This is the rear rod of an air cylinder, and its shape must stop the whole moving unit from turning: 1° each way at most, at 0.25 N m. Take the piston's rear face as zero. Inward, the rod passes an 8 mm bore 8.7 mm long, chamfered 0.3 mm at its mouth, and screws into an M8 thread, 11 mm deep, in the front rod, clamping the piston with about 6 kN.

Outward, the tip lies at 44.3 mm and has an M6 thread for a load. A bush 8 mm long guides the rod, its hole 12.02 mm round and 9.97 mm across two flats. As the rod moves, the bush covers everything from 5 to 33.3 mm. A rubber seal in front of the bush has a free opening of 9.3 mm across flats. A 10 mm spanner must fit the rod. Blows along the axis reach 4.6 kN; 20,000 rods a year.

Bush and seal between them use most of the rod, and the spanner needs the tip, so the flats run the full length from shoulder to tip. At 9.9 mm apart they serve guide, seal and spanner alike. The play of 0.07 mm is 0.035 mm on each side, which at 3.35 mm from centre allows 0.6° of roll each way.

I turn it from 303 stainless, grind it round to 11.95 mm, and only then mill and polish the flats, so the grinding wheel never runs over an interrupted surface. The tip tapers at 30° to 9 mm, which passes the seal's 9.3 mm opening.

Stud and pilot are one 7.97 mm diameter. The M8 thread runs out 2.5 mm inside the piston, so the stud needs no weakening neck. It reaches 9 mm into the front rod's thread and can't bottom. A 0.2 mm radius eases the corner under the shoulder. It runs out to 8.37 mm diameter, inside the bore's 8.6 mm mouth; a 0.4 mm radius would run out to 8.77 mm and meet the rim 0.01 mm before the shoulder seats. The 6 kN preload exceeds the 4.6 kN blow, so the joint stays closed.

CAD program (build123d, mm):

```python
"""Flatted rod. Origin: middle of the shoulder that bears on the piston."""

import math
from build123d import *

STROKE = 20
OVERTRAVEL = 0.3  # the stroke is sold as +1/0, so it may never come out short
TRAVEL = STROKE + OVERTRAVEL
SEAL_LEAD = 30  # degrees to the axis, on everything that a seal has to pass
DRILL_POINT = 140  # degrees
M6 = (6, 1, 5)
END_DEPTH = 11  # collar and spigot each fill this much of the tube
TUBE_L = 39 + STROKE
PISTON_L = TUBE_L - 2 * END_DEPTH - TRAVEL
ROD = 12
ROD_D = ROD - 0.05  # ground
SPANNER = 10
ROD_AF = SPANNER - 0.1  # across the flats of both rods
ROD_OUT = 5  # nominal projection when drawn in
FLAT_TIP_D = 9  # smaller than the free lips of the two-flat seal
ROD_THREAD_DEPTH = 12  # M6
ROD_DRILL_DEPTH = 15
ROD_MOUTH_D = 7
SOCKET_DEPTH = 8  # the round rod enters the piston so far
WEB_L = PISTON_L - SOCKET_DEPTH
PILOT = 8
PILOT_D = PILOT - 0.03
PILOT_ROOT_R = 0.2  # ends inside the chamfered mouth of the piston's bore, so that the shoulder seats
STUD_L = 9
STUD_END = 0.8
COVER_T = 8
PISTON_Y = END_DEPTH
SHOULDER_Y = PISTON_Y + PISTON_L
FLAT_ROD_L = TUBE_L + COVER_T + ROD_OUT - SHOULDER_Y


def across(y):
    """The plane across the bore at y; its x and y are X and Z."""
    return Plane.XZ.offset(-y)


def entering(at, way):
    """A plane through a hole's axis, whose y runs from the mouth into the metal."""
    radial = Plane(at, z_dir=way).x_dir
    return Plane(at, x_dir=radial, z_dir=radial.cross(Vector(way)))


def turned(outline, plane=Plane.XY):
    """A solid of revolution about the plane's y axis, from its (radius, y) outline."""
    with BuildPart(mode=Mode.PRIVATE) as solid:
        with BuildSketch(plane):
            Polygon(*outline, align=None)
        revolve(axis=Axis(plane.origin, plane.y_dir))
    return solid.part


def point_length(d, angle=DRILL_POINT):
    """Length of a drill's point."""
    return d / 2 / math.tan(math.radians(angle / 2))


def lead_length(tip_d):
    """Length of the cone at a rod's tip."""
    return (ROD_D - tip_d) / 2 / math.tan(math.radians(SEAL_LEAD))


def hole(at, way, mouth_d, steps, pointed=False, angle=DRILL_POINT):
    """A hole with a 90 degree mouth and (diameter, depth) steps; the last may end in the drill's point."""
    top = (mouth_d - steps[0][0]) / 2
    outline = [(0, 0), (mouth_d / 2, 0)] if top else [(0, 0)]
    for d, depth in steps:
        outline += [(d / 2, top), (d / 2, depth)]
        top = depth
    outline.append((0, top + pointed * point_length(steps[-1][0], angle)))
    return turned(outline, entering(at, way))


def load_thread(y, way):
    """M6 x 12 for the load, in the tip of each rod."""
    return hole((0, y, 0), (0, way, 0), ROD_MOUTH_D, [(M6[0], ROD_THREAD_DEPTH), (M6[2], ROD_DRILL_DEPTH)], pointed=True)


end = -WEB_L - STUD_L
with BuildPart() as rod:
    # Stud and pilot are one diameter, the M8 thread's largest
    with BuildSketch() as section:
        Polygon((0, end), (PILOT_D / 2 - STUD_END, end), (PILOT_D / 2, end + STUD_END), (PILOT_D / 2, 0),
                (ROD_D / 2, 0), (ROD_D / 2, FLAT_ROD_L - lead_length(FLAT_TIP_D)), (FLAT_TIP_D / 2, FLAT_ROD_L), (0, FLAT_ROD_L), align=None)
        fillet(section.vertices().sort_by_distance((PILOT_D / 2, 0, 0))[0], PILOT_ROOT_R)
    revolve(axis=Axis.Y)
    with BuildSketch(across(0)):
        with GridLocations(0, ROD_AF + ROD, 1, 2):
            Rectangle(ROD, ROD)
    extrude(amount=-FLAT_ROD_L, mode=Mode.SUBTRACT)
    add(load_thread(FLAT_ROD_L, -1), mode=Mode.SUBTRACT)

result = rod.part
```
